- Closes the air distributor on the wrist of a glove, and helps to hold its tubes.
- Datum: middle of the distributor's rear edge on the cuff; x across the wrist, y toward the fingers, z up.
- Base plate: from x = -30.7 to 30.3, 22.4 mm deep and centred on y = 13, with 2.5 mm holes at x = ±15, y = 5.8 and 20.2. Their upper seats are at z = 3.6, and 2.2 x 6.5 mm screws come up through them.
- Air chamber: 8 mm across and 56.4 mm long, along x at y = 13, z = 7.5.
- Tubes of 7 mm on the chamber's barbs, axes at z = 7.5: forward at x = ±7.5 and ±22.5, to the rear at x = ±4.5. They are fitted before this part.
- The base has ribs with half-round 6.8 mm seats under the tubes, at y = 5.5 and 20.5, up to z = 7.3. The front rib is cut away round its two screws, 5.6 mm across and down to their seats.
- A cloth strap is pulled over the top. In front, hand valves begin at y = 28.
- 30,000 a year.

The tubes are already on their barbs, so the cover has to come down over them. Its rim has six notches, 7.2 mm wide at the tube and open at the bottom. They flare slightly downward, which helps the cover over the tubes and lets the mould open straight.

Inside, two ribs 1.3 mm thick match those of the base. Their 6.8 mm half-round seats squeeze each 7 mm tube on its barb, and that also locates the air chamber, which needs no screws of its own. The ribs end at z = 7.7, so 0.4 mm stays open between the pairs and the tubes take the clamping.

Four bosses reach down to the seats at z = 3.6, with pilot holes for the screws, so the top stays smooth under the strap. The cover is 65 x 26 x 15 mm with corners of 11 mm and a top edge of 3 mm, on which cloth doesn't catch. It is moulded in ABS with a wall of 1.6 mm.

The model, in CadQuery:

```python
"""Manifold cover."""

import math
import cadquery as cq

DRAFT, SHUT_OFF = 1, 3
HOSE_D = 7
MANIFOLD_W, MANIFOLD_L, MANIFOLD_H, MANIFOLD_R = 65, 26, 15, 11
MANIFOLD_EDGE = 3
MANIFOLD_WALL = 1.6
PORT_Z = 7.5
FRONT_PORTS = {"little": -22.5, "ring": -7.5, "middle": 7.5, "index": 22.5}
HOSE_PORT, THUMB_PORT = -4.5, 4.5
COMB_Y, COMB_T, COMB_SEAT = 7.5, 1.3, 6.8        # ribs of base and cover clamp each tube on its barb, behind the ridge, and so place the chamber
COMB_L = {1: 54, -1: 19}                         # in front, behind
MANIFOLD_SCREWS = [(x, y) for x in (-15, 15) for y in (5.8, 20.2)]
NOTCH_DEPTH = 6
CUP_H = 3.6
PLAY = 0.2
SMALL_BOSS_D = 4.8
SMALL_PILOT = 1.7


def slope(degrees):
    return math.tan(math.radians(degrees))


def bore(at, along, d, depth, draft=0.5):
    """A cored hole, d at its mouth."""
    return cq.Workplane(
        obj=cq.Solid.makeCone(d / 2, d / 2 - depth * slope(draft), depth, cq.Vector(*at), cq.Vector(*along))
    )


def manifold_plan(inset):
    return (
        cq.Sketch()
        .rect(MANIFOLD_W - 2 * inset, MANIFOLD_L - 2 * inset)
        .vertices()
        .fillet(MANIFOLD_R - inset)
        .reset()
    )


PORTS = [*[(x, 1) for x in FRONT_PORTS.values()], (HOSE_PORT, -1), (THUMB_PORT, -1)]


def comb(side, root, tip):
    """A rib from one height to another, with a half-round seat for each tube of that side."""
    y = MANIFOLD_L / 2 + side * COMB_Y
    seats = (
        cq.Workplane("XZ", origin=(0, y, PORT_Z))
        .pushPoints([(x, 0) for x, at in PORTS if at == side])
        .circle(COMB_SEAT / 2)
        .extrude(COMB_T, both=True)
    )
    return (
        cq.Workplane("XY", origin=(0, y, root))
        .rect(COMB_L[side], COMB_T)
        .extrude(tip - root, taper=DRAFT / 2)
        .cut(seats)
    )


def tube_way(x, side):
    """The notch in the cover's rim that goes down over a tube."""
    r = (HOSE_D + PLAY) / 2
    foot = r + PORT_Z * slope(SHUT_OFF)
    mouth = cq.Plane(
        origin=(x, MANIFOLD_L / 2 + side * (MANIFOLD_L / 2 + 0.5), PORT_Z),
        xDir=(side, 0, 0),
        normal=(0, -side, 0),
    )
    return (
        cq.Workplane(mouth)
        .moveTo(-r, 0)
        .threePointArc((0, r), (r, 0))
        .lineTo(foot, -PORT_Z)
        .lineTo(-foot, -PORT_Z)
        .close()
        .extrude(NOTCH_DEPTH)
    )


roof = MANIFOLD_H - MANIFOLD_WALL
cover = (
    cq.Workplane("XY", origin=(0, MANIFOLD_L / 2, 0))
    .placeSketch(manifold_plan(0))
    .extrude(MANIFOLD_H, taper=DRAFT)
    .faces(">Z")
    .edges()
    .fillet(MANIFOLD_EDGE)
)
room = (
    cq.Workplane("XY", origin=(0, MANIFOLD_L / 2, 0))
    .placeSketch(manifold_plan(MANIFOLD_WALL))
    .extrude(roof, taper=DRAFT)
    .faces(">Z")
    .edges()
    .fillet(MANIFOLD_EDGE - MANIFOLD_WALL)
)
cover = cover.cut(room)
for x, side in PORTS:
    cover = cover.cut(tube_way(x, side))
for side in (1, -1):
    cover = cover.union(comb(side, roof + 0.5, PORT_Z + PLAY))
for x, y in MANIFOLD_SCREWS:
    cover = cover.union(bore((x, y, roof + 0.5), (0, 0, -1), SMALL_BOSS_D + 0.2, roof + 0.5 - CUP_H))
    cover = cover.cut(bore((x, y, CUP_H), (0, 0, 1), SMALL_PILOT + 0.05, roof - CUP_H))

result = cover
```
